On the back of a floor fan, this part encloses the mains wiring and carries the speed switch; a steel plate closes its open side. Seen from behind and measured from the switch's axis, the plate has M4 tapped holes 22.5 mm above and below, in collars 6.5 mm across and 1.6 mm high, and two plain 4.3 mm holes 40.5 mm to the left, 8 mm above and below. The switch is 26 mm across and 16 mm deep with its terminals, with an M10 bush and a 2.8 mm peg 10.5 mm to the right; its 32 mm knob has four positions, 30° apart. A capacitor, 37 x 28 x 17 mm with a screw ear, goes inside. Two 6.8 mm cables enter from the left through bushings for a 12 mm hole with 10.8 mm flats, and one may be pulled with 100 N. The handle's legs leave 110 mm of width. 50,000 a year.

Live parts call for a flame-retardant plastic, here ABS V0, injection moulded with 2 mm walls and 1° of draft. The box is 92 x 70 mm and 32 mm deep, which leaves 30 mm inside for the switch and the wires behind it.

The screws stand on the switch's centre line, in posts above and below it. Their wells open about 2 mm outside the knob, so a driver reaches them with the knob on.

The cable's pull would otherwise hang on two screws in plastic. Two ribs therefore stand beside the cord's port, joined to the side wall, and end in tongues that enter the plate's plain holes. If the tongues alone took 100 N, over 2 × 4 × 1.2 mm, they would see about 10 MPa in shear.

A post with a 2.7 mm pilot hole holds the capacitor by its ear. A small hole takes the switch's peg, so the switch can't turn. Four ticks, sunk 0.4 mm, mark off and the three speeds. One slide in the mould forms both ports.

The part in CadQuery (millimetres):

```python
"""Switch box. The carrier is the steel plate that closes it, at z = 0."""

from math import radians, tan
import cadquery as cq

FOOT_PILOT = 2.7
WALL, DRAFT, ROOT_R = 2, 1, 0.5  # of the mouldings
BOX_W = 92
BOX_H = 70
BOX_DEEP = 32
BOX_R = 8
BOX_SCREWS, POST_D, WELL_D, WELL_SEAT = [(0, -22.5), (0, 22.5)], 12.8, 8.6, 7.6  # on a 0.5 mm washer, an M4 x 10 screw ends within the carrier's thickness
CARRIER_T = 2.5
CARRIER_SCREW = 4
COLLAR_H = 1.6
COLLAR_D = CARRIER_SCREW + CARRIER_T
CORD_AT = 0
LEAD_AT = -19
PORT_Z = 15
BUSH_HOLE, BUSH_FLATS = 12, 10.8
BOX_RIB_L = 8
BOX_RIB_T = 1.7
TONGUE_L = 4
TONGUE_H = 2.2
BOX_RIBS = [(WALL - 0.5 + (BOX_RIB_L - BOX_W) / 2, CORD_AT + side * 8) for side in (1, -1)]
SWITCH_BUSH = 10
SWITCH_KEY = 10.5
POSITIONS, STEP = 4, 30
KNOB_D = 30
CAP_T = 17
CAP_EAR = 24.5
CAP_AT = (28, 4)
CAP_POST, CAP_POST_D, CAP_Z = (CAP_AT[0], CAP_AT[1] - CAP_EAR), 7.2, CAP_T + 1


def roots(part, z, *radii):
    """The round edges of these radii at a height: where bosses meet a wall."""
    return part.edges("%CIRCLE").filter(
        lambda edge: abs(edge.Center().z - z) < 0.01 and any(abs(edge.radius() - r) < 0.01 for r in radii)
    )


def cone(bottom_r, top_r, height, at=(0, 0, 0)):
    """An upright cone that stands on a point."""
    return cq.Workplane(obj=cq.Solid.makeCone(bottom_r, top_r, height, cq.Vector(*at)))


def screw_well(top):
    """Room in a post for a screw that is driven from behind, and for the carrier's collar."""
    depth = top - WELL_SEAT
    return (
        cone(COLLAR_D / 2 + 0.5, COLLAR_D / 2 + 0.4, COLLAR_H + 0.4)
        .union(cone(CARRIER_SCREW / 2 + 0.5, CARRIER_SCREW / 2 + 0.3, WELL_SEAT))
        .union(cone(WELL_D / 2, WELL_D / 2 + depth * tan(radians(DRAFT)), depth, (0, 0, WELL_SEAT)))
    )


def box_face(inset=0):
    return cq.Sketch().rect(BOX_W - 2 * inset, BOX_H - 2 * inset).vertices().fillet(BOX_R - inset).reset()


def port(y):
    """A place on the box's side wall, with z pointing out."""
    return cq.Location((-BOX_W / 2, y, 0), (0, 1, 0), DRAFT) * cq.Location((0, 0, PORT_Z), (0, 1, 0), -90)


def box_outside():
    outside = cq.Workplane("XY").placeSketch(box_face()).extrude(BOX_DEEP, taper=DRAFT)
    return outside.faces(">Z").edges().fillet(2 * WALL)


def box_room():
    room = cq.Workplane("XY").placeSketch(box_face(WALL)).extrude(BOX_DEEP - WALL, taper=DRAFT)
    return room.faces(">Z").edges().fillet(WALL)


def box_port(y):
    hole = cq.Sketch().circle(BUSH_HOLE / 2).rect(BUSH_HOLE, BUSH_FLATS, mode="i")
    return cq.Workplane(cq.Plane(port(y))).placeSketch(hole).extrude(2 * WALL, both=True)


box = box_outside().cut(box_room()).cut(box_port(CORD_AT)).cut(box_port(LEAD_AT))

# two ribs take the cord's pull
rib_draft = 2 * (BOX_DEEP - WALL) * tan(radians(DRAFT / 2))
rib = (
    cq.Workplane("XY")
    .rect(BOX_RIB_L - rib_draft, BOX_RIB_T - rib_draft)
    .workplane(offset=BOX_DEEP - WALL)
    .rect(BOX_RIB_L, BOX_RIB_T)
    .loft(ruled=True)
)
# and their tongues hand it on to the carrier
tongue = cq.Workplane("XY", origin=(0, 0, -TONGUE_H)).box(
    TONGUE_L, BOX_RIB_T - rib_draft, TONGUE_H, centered=(True, True, False)
)
for x, y in BOX_RIBS:
    box = box.union(rib.translate((x, y, 0)))
for x, y in BOX_RIBS:
    box = box.union(tongue.translate((x, y, 0)))

for x, y in BOX_SCREWS:
    box = box.union(cone(POST_D / 2 - 0.5, POST_D / 2, BOX_DEEP - WALL, (x, y, 0)))
    box = box.cut(screw_well(BOX_DEEP).translate((x, y, 0)))

# the capacitor hangs on it
cap_post_h = BOX_DEEP - WALL - CAP_Z
box = box.union(cone(CAP_POST_D / 2 - 0.2, CAP_POST_D / 2, cap_post_h, (*CAP_POST, CAP_Z)))
box = box.cut(cone(FOOT_PILOT / 2, FOOT_PILOT / 2 - 0.15, cap_post_h, (*CAP_POST, CAP_Z)))
box = roots(box, BOX_DEEP - WALL, POST_D / 2, CAP_POST_D / 2).fillet(ROOT_R)

box = box.cut(cq.Workplane("XY").circle(SWITCH_BUSH / 2 + 0.1).extrude(BOX_DEEP))
box = box.cut(cq.Workplane("XY").center(SWITCH_KEY, 0).circle(1.55).extrude(BOX_DEEP))  # for the switch's locating peg

# ticks: off and three speeds
ticks = (
    cq.Workplane("XY", origin=(0, 0, BOX_DEEP))
    .polarArray(KNOB_D / 2 + 4, 90 + STEP * 1.5, -STEP, POSITIONS, fill=False)
    .slot2D(5, 1.2)
    .extrude(-0.4)
)
result = box.cut(ticks)
```
